- A fixed shaft on which a belt axis's idler pulley turns.
- Datum: the pulley's middle; distances run both ways along the shaft.
- Four bearings of 10 mm bore, at 2.3 to 8.3 and 9.3 to 15.3. They slide on, and must not wander outward.
- The block holds it in an open-topped slot 10 wide and 70 long overall, from 18 outward. M4 threads come up through the slot's floor at 25, 5 mm below the axis.
- The belt pulls 1,000 N across the shaft, up to about 1,400 N at peak thrust, always in one direction.
- It must come out upward with a hex key.
- 600 a year.

The load keeps its direction and the shaft stands still, so plain C45 is enough: turned, ground to 9.99 for a sliding fit in the bearings, then blackened.

Clips in grooves 15.4 from the middle keep the bearings in, with 0.1 of play. The grooves cut the shaft to 8 mm and are its weakest section. With 500 N carried at the middle of each seat, 9.1 mm away, bending there is 4,550 N mm over 50 mm³, or 91 MPa, and about 127 MPa at peak thrust, well below yield.

At 62 long it fills 13 mm of the slot on each side. Flats 2 deep start 19 from the middle. They are 8 wide, which seats a 7 mm M4 head. The screws pass through 4.5 mm holes and so also stop the shaft from turning. Flats and holes come after grinding, which needs a fully round surface.

CAD program (CadQuery, mm):

```python
"""Idler shaft, lying along Z with the pulley's middle at the origin. +Y is up, so IDLER_FLAT_Z, the flats' height above the axis, is measured along Y."""

import cadquery as cq

B6900 = (10, 22, 6, 13.8)
PULLEY_W = 27
END_PLAY = 0.1  # between a bearing and its clip
THIN_FLANGE_T = 1.2
STAKE_H = 0.6
IDLER_SHAFT_L = 62
IDLER_SCREW_X = 25
IDLER_FLAT_Z = 3
IDLER_FLAT_FROM = 19
IDLER_HALF = PULLEY_W / 2 + THIN_FLANGE_T + STAKE_H
THREADS = {3: (0.5, 3.4, 6.5), 4: (0.7, 4.5, 8), 5: (0.8, 5.5, 10), 6: (1, 6.6, 11)}

IDLER_SHAFT_D = B6900[0]
LEAD_IN = 0.5
IDLER_GROOVE_D, IDLER_GROOVE_W, IDLER_JOURNAL_D = 8, 1.05, IDLER_SHAFT_D - 0.01  # DIN 6799 size 8; g6
IDLER_CLIP_AT = IDLER_HALF + END_PLAY

shaft = (
    cq.Workplane("XY")
    .cylinder(IDLER_SHAFT_L, IDLER_JOURNAL_D / 2)
    .edges("%CIRCLE")
    .chamfer(LEAD_IN)
)

for side in (-1, 1):
    groove = (
        cq.Workplane("XY", origin=(0, 0, side * IDLER_CLIP_AT))
        .circle(IDLER_SHAFT_D)
        .circle(IDLER_GROOVE_D / 2)
        .extrude(side * IDLER_GROOVE_W)
    )
    flat = (
        cq.Workplane("XY", origin=(0, 0, side * IDLER_FLAT_FROM))
        .center(0, IDLER_FLAT_Z + IDLER_SHAFT_D / 2)
        .rect(2 * IDLER_SHAFT_D, IDLER_SHAFT_D)
        .extrude(side * IDLER_SHAFT_L / 2)
    )
    shaft = shaft.cut(groove).cut(flat)

# shaft screws
screw_holes = (
    cq.Workplane("XZ", origin=(0, IDLER_FLAT_Z, 0))
    .pushPoints([(0, -IDLER_SCREW_X), (0, IDLER_SCREW_X)])
    .circle(THREADS[4][1] / 2)
    .extrude(IDLER_SHAFT_D)
)

result = shaft.cut(screw_holes)
```
